- Lower half of a toy robot's battery and receiver box. Datum: middle of its underside, x forward, z up.
- Plugs by hand into a 4 mm deck with 4.8 mm holes at x = -22 and 10, y = ±16.
- Four AA cells lie along x, 14.6 mm apart, their middles at x = -8, z = 11.
- Sheet-steel contacts, 1.6 mm deep, drop in from above at the cells' ends: at the rear two 26.2 mm wide, in front one such and two of 11.6 mm.
- A board, 22 × 57 × 1.6 mm, lies with its underside at z = 10.4, centred on x = 36.2. 2.2 mm screws from below clamp it to the cover at (33, ±24).
- Plugs, 5.8 × 5.6 mm, enter from below at (43.3, ±16.5).
- Two leads, 1.15 mm thick, run forward to the board from the 11.6 mm contacts, whose solder tags reach down to z = 2.2.
- The cover (rim at z = 12, ahead of x = 24) and lid (z = 9) share an outline of 100 × 63 mm.
- The lid's M2.5 screw enters at (-41.5, 0), z = 14.8, and is opened often.
- 20,000 a year.

One ABS moulding, here in clear green, holds everything that drops in from above, so the bench fills it from one side.

The walls are 1.6 mm, which leaves 59.8 mm for 58 mm of cells. Two ribs with round saddles carry the cells. Behind the contacts stand bulkheads 1.7 mm thick, and posts with slots that bite the contacts' edges by 0.2 mm at the foot, so they need no fastening. The slots widen upward for draft and easy entry.

Two bosses and two small ribs support the board. The bosses are hollow from below and take the screw heads inside, clear of the deck. Two 7 mm square windows let the plugs through.

The lid is opened often, so its screw runs in a brass insert. Its hole is 3.5 mm wide and 5 mm deep, in a 7.2 mm boss cored from below against sinking. The four deck studs grip by fine ribs and are bored 2.6 mm.

The model, in CadQuery:

```python
"""Box base."""

import math
import cadquery as cq

PITCH = 8
HOLE = 4.8
LAND = 2.8
STUD_TIGHT = 0.05
STUD_LENGTH = 3.6
STUD_LEAD = 0.7
STUD_RIBS, STUD_RIB, STUD_PLAY = 3, 0.7, 0.2  # the play between the ribs takes up the scatter of the deck's holes
THIN_RIB = 1.2
DRAFT, FULL_DRAFT = 0.5, 1  # on ribs and flat faces; on round faces and shells
ADAPTER_BORE = 2.6
DECK_X = (-8 * PITCH, -6 * PITCH, -4 * PITCH)
SCREW_CLEAR = 2.5
HEAD_CLEAR = 4.8
SLEEVE_LENGTH = 6.2
INSERT = 3.5
INSERT_HOLE_DEPTH = 5
INSERT_BOSS = 7.2
CELL_D = 14.3
CELL_LENGTH = 50.3
CELL_PITCH = 14.6
LEAF = 0.2
CONTACT_WIDTH, CONTACT_TOP, CONTACT_FOOT, CONTACT_WING, CONTACT_BEND = 11.6, 7.4, -5.5, 1.6, 0.8
TONGUE_RISE = 15
TONGUE_RUN = 7.1
KEEPER, KEEPER_LAP, CONTACT_BITE = 1.5, 2, 0.2
CREST = (LEAF + (2 * CONTACT_BEND + LEAF) * (1 - math.cos(math.radians(TONGUE_RISE)))
         + TONGUE_RUN * math.sin(math.radians(TONGUE_RISE)))  # where a cell's end bears
SILL_TOP, SILL_BACK, SILL_FACE = -1.6, LEAF + 0.15, CREST - LEAF - 0.35  # a tongue's tip lands on it 0.15 further back, before it takes a set
BAY_HALF = CELL_LENGTH / 2 + CREST + CONTACT_WING - LEAF  # from a cell's middle to the wall behind its contact
BOX_X = -42
BOX_LENGTH, BOX_WIDTH, BOX_HEIGHT, BOX_WALL = 100, 63, 24, 1.6
BOX_BELLY = 8.5
BOX_EDGE = 2.6
BOX_SEAM = 12
LID_SEAM = 9
LID_X = 24
BAY_X, CELL_Z, SADDLE_X, BULKHEAD_TOP, BULKHEAD = -8, 11, 15, 19.4, 1.7
BULKHEAD_X = BAY_HALF + 0.7  # from the middle of the bay
BOX_STUDS = [(x - BOX_X, y) for x in DECK_X[::2] for y in (-2 * PITCH, 2 * PITCH)]
BOX_SCREWS, BOX_SCREW_SEAT, LID_SCREW = [(33, -24), (33, 24)], 1.2, (-41.5, 0)
LID_SCREW_DEPTH = 3  # of the head's seat
LID_SCREW_Z = BOX_HEIGHT - LID_SCREW_DEPTH
LID_INSERT_Z = LID_SCREW_Z - SLEEVE_LENGTH
BOARD_THICK = 1.6
SOCKETS_AT, PLUG_WINDOW = [(43.3, 16.5), (43.3, -16.5)], (7, 7)


def lean(height, draft=DRAFT):
    return abs(height) * math.tan(math.radians(draft))


def taper_pin(diameter, root, tip, draft=FULL_DRAFT):
    """A round boss or core pin along z, of this diameter at its root and drafted toward its tip."""
    return (
        cq.Workplane("XZ")
        .polyline([(0, root), (diameter / 2, root), (diameter / 2 - lean(tip - root, draft), tip), (0, tip)])
        .close()
        .revolve(360, (0, 0, 0), (0, 1, 0))
    )


def rectangle(length, width, corner=0.4):
    outline = cq.Sketch().rect(length, width)
    return outline.vertices().fillet(corner) if corner else outline


def drafted(length, width, corner, root, tip, draft=DRAFT):
    """A rectangle drawn from the height root to the height tip, with draft toward the tip."""
    by = lean(tip - root, draft)
    foot = rectangle(length, width, corner)
    head = rectangle(length - 2 * by, width - 2 * by, corner - by if corner else 0)
    return (
        cq.Workplane("XY")
        .placeSketch(foot, head.moved(cq.Location(cq.Vector(0, 0, tip - root))))
        .loft(ruled=True)
        .translate((0, 0, root))
    )


def peg(diameter, length, root=0.3):
    """A round peg along z with a lead-in."""
    return (
        cq.Workplane("XZ")
        .polyline([(0, -root), (diameter / 2, -root), (diameter / 2, length - STUD_LEAD),
                   (diameter / 2 - STUD_LEAD / 2, length), (0, length)])
        .close()
        .revolve(360, (0, 0, 0), (0, 1, 0))
    )


def stud():
    """A stud along z. It clears its hole, and grips by fine ribs that give, so that a hand can plug it and the deck doesn't split round the hole."""
    foot, crest = HOLE / 2 - 0.5, HOLE / 2 + 0.1
    rib = (
        cq.Workplane("XY")
        .polyline([(foot, -STUD_RIB - 0.1), (crest, 0.1 - STUD_RIB / 2), (crest, STUD_RIB / 2 - 0.1), (foot, STUD_RIB + 0.1)])
        .close()
        .extrude(PITCH, both=True)
    )
    pin = cq.Workplane("XY").circle((HOLE - STUD_PLAY) / 2).extrude(PITCH, both=True)
    for k in range(STUD_RIBS):
        pin = pin.union(rib.rotate((0, 0, 0), (0, 0, 1), 90 + k * 360 / STUD_RIBS))
    pin = pin.intersect(cq.Workplane("XY").circle((HOLE + STUD_TIGHT) / 2).extrude(PITCH, both=True))
    return pin.intersect(peg(HOLE + 2 * STUD_TIGHT, STUD_LENGTH))


# A contact's coordinates: x toward its cell, z up from the cell's axis.
def contact_keepers(poles, floor):
    """Two posts for a contact's slots, in its coordinates, from the floor up along the wall behind it, and between them the sill that stops its tongues."""
    half, back, front = (CONTACT_WIDTH + (poles - 1) * CELL_PITCH) / 2, LEAF - CONTACT_WING - 0.5, LEAF + 1.5
    face = SILL_FACE + lean(SILL_TOP - floor)
    posts = drafted(face - SILL_BACK, 2 * half - KEEPER_LAP, 0.3, floor, SILL_TOP).translate(((face + SILL_BACK) / 2, 0, 0))
    post = drafted(front - back, KEEPER + KEEPER_LAP + 0.4, 0.3, floor, CONTACT_TOP)
    for side in (1, -1):
        posts = posts.union(post.translate(((front + back) / 2, side * (half + (KEEPER - KEEPER_LAP) / 2), 0)))
    return posts


def contact_slot(poles):
    """The edges of the contact's wings bite into its foot; it opens from there with draft."""
    length, width = CONTACT_WING - CONTACT_BITE, CONTACT_WIDTH + (poles - 1) * CELL_PITCH
    return (
        cq.Workplane("XY", origin=(0, 0, CONTACT_FOOT))
        .rect(length, width)
        .extrude(LAND)
        .union(drafted(length, width, 0, CONTACT_FOOT + LAND, CONTACT_TOP + 2, -0.6))
        .translate((LEAF - CONTACT_WING / 2, 0, 0))
    )


def contact_place(x, y, z, way):
    """On the cell's axis, facing along way in x."""
    return cq.Location(cq.Vector(x - way * (CELL_LENGTH / 2 + CREST), y, z), cq.Vector(0, 0, 1), 0 if way > 0 else 180)


BOX_CELLS = [(k - 1.5) * CELL_PITCH for k in range(4)]
BOX_BRIDGES = [contact_place(BAY_X, y, CELL_Z, way) for y, way in ((-CELL_PITCH, 1), (CELL_PITCH, 1), (0, -1))]
BOX_ENDS = [contact_place(BAY_X, y, CELL_Z, -1) for y in BOX_CELLS[::3]]


def box_half(wall=0.0):
    """The box from its seam to its floor, or with a wall the room in it."""
    return (
        drafted(BOX_LENGTH - 2 * wall, BOX_WIDTH - 2 * wall, 0, BOX_SEAM, wall, FULL_DRAFT)
        .faces("<Z").edges("|X").fillet(BOX_BELLY - wall)
        .faces("<X or >X").edges("not >Z").fillet(BOX_EDGE - wall)
    )


under_board, sunk = BOX_SEAM - BOARD_THICK, BOX_WALL / 2
inner_width = BOX_WIDTH - 2 * BOX_WALL

# what stands on the floor ends inside the wall
above_seam = cq.Workplane("XY", origin=(0, 0, LID_SEAM))
clip = (
    box_half(sunk)
    .cut(above_seam.box(BOX_LENGTH, BOX_WIDTH, BOX_HEIGHT, centered=(True, True, False)))
    .union(above_seam.box(BOX_LENGTH - BOX_WALL, inner_width - 0.5, BOX_HEIGHT, centered=(True, True, False)))
)

inside = cq.Workplane("XY")
for side in (1, -1):  # bulkheads behind the contacts
    inside = inside.union(
        drafted(BULKHEAD, inner_width - 0.6, 0.3, 0, BULKHEAD_TOP).translate((BAY_X + side * BULKHEAD_X, 0, 0))
    )
for poles, places in ((2, BOX_BRIDGES), (1, BOX_ENDS)):
    keepers = contact_keepers(poles, -CELL_Z).val()
    for place in places:
        inside = inside.union(cq.Workplane(obj=keepers.moved(place)))
for x in (SADDLE_X, -SADDLE_X):  # saddles for the cells
    origin = (BAY_X + x - THIN_RIB / 2, 0, 0)
    cells = cq.Workplane("YZ", origin=origin).pushPoints([(y, CELL_Z) for y in BOX_CELLS]).circle(CELL_D / 2).extrude(THIN_RIB)
    saddle = (
        cq.Workplane("YZ", origin=origin)
        .moveTo(0, (BOX_WALL + 3) / 2)
        .rect(inner_width, BOX_WALL + 3)
        .extrude(THIN_RIB)
        .cut(cells)
    )
    inside = inside.union(saddle)
for x, y in BOX_SCREWS:
    inside = inside.union(taper_pin(HEAD_CLEAR + 2.8, 0, under_board).translate((x, y, 0)))
inside = inside.union(taper_pin(INSERT_BOSS, 0, LID_INSERT_Z).translate((*LID_SCREW, 0)))
inside = inside.union(drafted(3, 4, 0.4, 0, LID_INSERT_Z - 0.5).translate((LID_SCREW[0] + 2.6, 0, 0)))
for y in (PITCH / 2, -PITCH / 2):  # ribs under the board's front edge
    inside = inside.union(drafted(4, THIN_RIB, 0.2, 0, under_board).translate((BOX_LENGTH / 2 - 3, y, 0)))
inside = inside.intersect(clip)

base = box_half().cut(box_half(BOX_WALL))
# the lid's skirt comes lower than the cover's
base = base.cut(
    cq.Workplane("XY", origin=(LID_X - BOX_LENGTH / 2, 0, LID_SEAM))
    .box(BOX_LENGTH, 2 * BOX_WIDTH, BOX_HEIGHT, centered=(True, True, False))
)
base = base.union(inside)
for poles, places in ((2, BOX_BRIDGES), (1, BOX_ENDS)):
    slot = contact_slot(poles).val()
    for place in places:
        base = base.cut(cq.Workplane(obj=slot.moved(place)))
for y in BOX_CELLS[::3]:  # ways for the battery leads
    base = base.cut(drafted(3.4, 3.4, 0.4, BULKHEAD_TOP, BOX_WALL + 0.6).translate((BAY_X + BULKHEAD_X, y, 0)))

pin = stud().rotate((0, 0, 0), (1, 0, 0), 180)
for x, y in BOX_STUDS:
    base = base.union(pin.translate((x, y, 0)))
base = base.cut(
    cq.Workplane("XY", origin=(0, 0, -STUD_LENGTH)).pushPoints(BOX_STUDS).circle(ADAPTER_BORE / 2).extrude(STUD_LENGTH)
)

for x, y in BOX_SCREWS:
    base = base.cut(taper_pin(HEAD_CLEAR + 0.2, 0, under_board - BOX_SCREW_SEAT).translate((x, y, 0)))
base = base.cut(cq.Workplane("XY").pushPoints(BOX_SCREWS).circle(SCREW_CLEAR / 2).extrude(BOX_HEIGHT))

base = base.cut(
    cq.Workplane("XY", origin=(*LID_SCREW, LID_INSERT_Z - INSERT_HOLE_DEPTH)).circle(INSERT / 2).extrude(INSERT_HOLE_DEPTH)
)
base = base.cut(
    taper_pin(INSERT_BOSS - 2 * BOX_WALL, 0, LID_INSERT_Z - INSERT_HOLE_DEPTH - THIN_RIB).translate((*LID_SCREW, 0))
)
base = base.cut(
    cq.Workplane("XY").pushPoints(SOCKETS_AT).rect(*PLUG_WINDOW).extrude(BOX_WALL).edges("|Z").fillet(0.6)
)

result = base
```
